A freezer's condenser draws room air through a grille in the front cover. This part makes that air go through the condenser and keeps it apart from the control compartment on the left.

Measure x from the middle, y back from the cover's face, z from the ground, in mm.

1. Grille: x -49 to 357, z 110 to 350.
2. Condenser face: y 78, x -50 to 220, z 130 to 400.
3. Steel deck: front flange with its outer face at y 70.5, flat from z 113 up to its edge at z 143. The part is carried here.
4. A corner post begins at x 363.5. The control box ends at x -136, and a filter guide at x -73.
5. The front cover comes off forwards, so nothing may be fixed to it. Its lips reach back to y 1.6, and the underside of its top is at z 397. Its floor is at z 94, with a lip along the rear, at y 67 to 68, that stands up to z 108.
6. It carries only its own weight, in room air with dust.
7. 400 a year.

The job is a screen with a window, plus a wall towards the controls. One folded sheet does both: 0.8 mm DC01, laser cut, bent once, welded to the deck's flange and powder coated with the base.

The screen lies on the flange's outer face at y 70.5, 7.5 mm in front of the condenser. It starts at z 114, just above the deck's bend, which leaves 29 mm of lap for welding. Its right end stops 2 mm short of the post.

The window is 260 mm wide and 238 mm high, from the flange's edge at z 143 up to z 381. It is 5 mm narrower than the condenser on either side, so less air slips past the ends.

The wall stands at x -100, between the control box and the filter guide. It runs forward to y 4, which leaves the cover free to come off. It is as high as the screen, z 396, and clears the cover's top by 1 mm. A wall 15 mm lower would leave 16 mm open under the cover's top, where air could pass between the grille and the controls.

Air can also pass below the wall, where 20 mm is open between the cover's floor at z 94 and the wall's lower edge at z 114. The wall can't reach down to the floor, as the cover's rear lip must pass under it when the cover comes off. The cover's designer is asked to stick closed-cell sponge strip, 10 x 10 mm and laid two high, on the cover's floor at x -100, from the front lip to the rear one. It fills the 20 mm, is not fixed to the wall and comes off with the cover. The strip belongs to the cover, so it is not in the model below.

The model, in CadQuery:

```python
"""Bulkhead. Leads the air from the grille into the condenser."""

import cadquery as cq

W = 850
T = 0.8
FRONT = 68
COVER_TOP = 398
WINDOW_X = -247
WINDOW_W = 220
FRAME_T = 2.5
FRAME_X = W / 2 - 1.5
DECK_Z = 108
DECK_EDGE = 35
POST_LEG = 60
UNIT_X = 85

x, y, low, high = WINDOW_X + WINDOW_W / 2 + 37, FRONT + FRAME_T, DECK_Z + 6, COVER_TOP - 2
end = FRAME_X - POST_LEG - 2

bulkhead = (
    cq.Workplane("XY", origin=(0, 0, low))
    .moveTo(end, y)
    .lineTo(x + 2 * T, y)
    .tangentArcPoint((x, y - 2 * T), relative=False)
    .lineTo(x, 4)
    .lineTo(x + T, 4)
    .lineTo(x + T, y - 2 * T)
    .tangentArcPoint((x + 2 * T, y - T), relative=False)
    .lineTo(end, y - T)
    .close()
    .extrude(high - low)
)

bulkhead = bulkhead.cut(
    cq.Workplane("XY", origin=(UNIT_X, y, (DECK_Z + DECK_EDGE + high - 15) / 2))
    .box(260, 10, high - 15 - DECK_Z - DECK_EDGE)
)

result = bulkhead
```
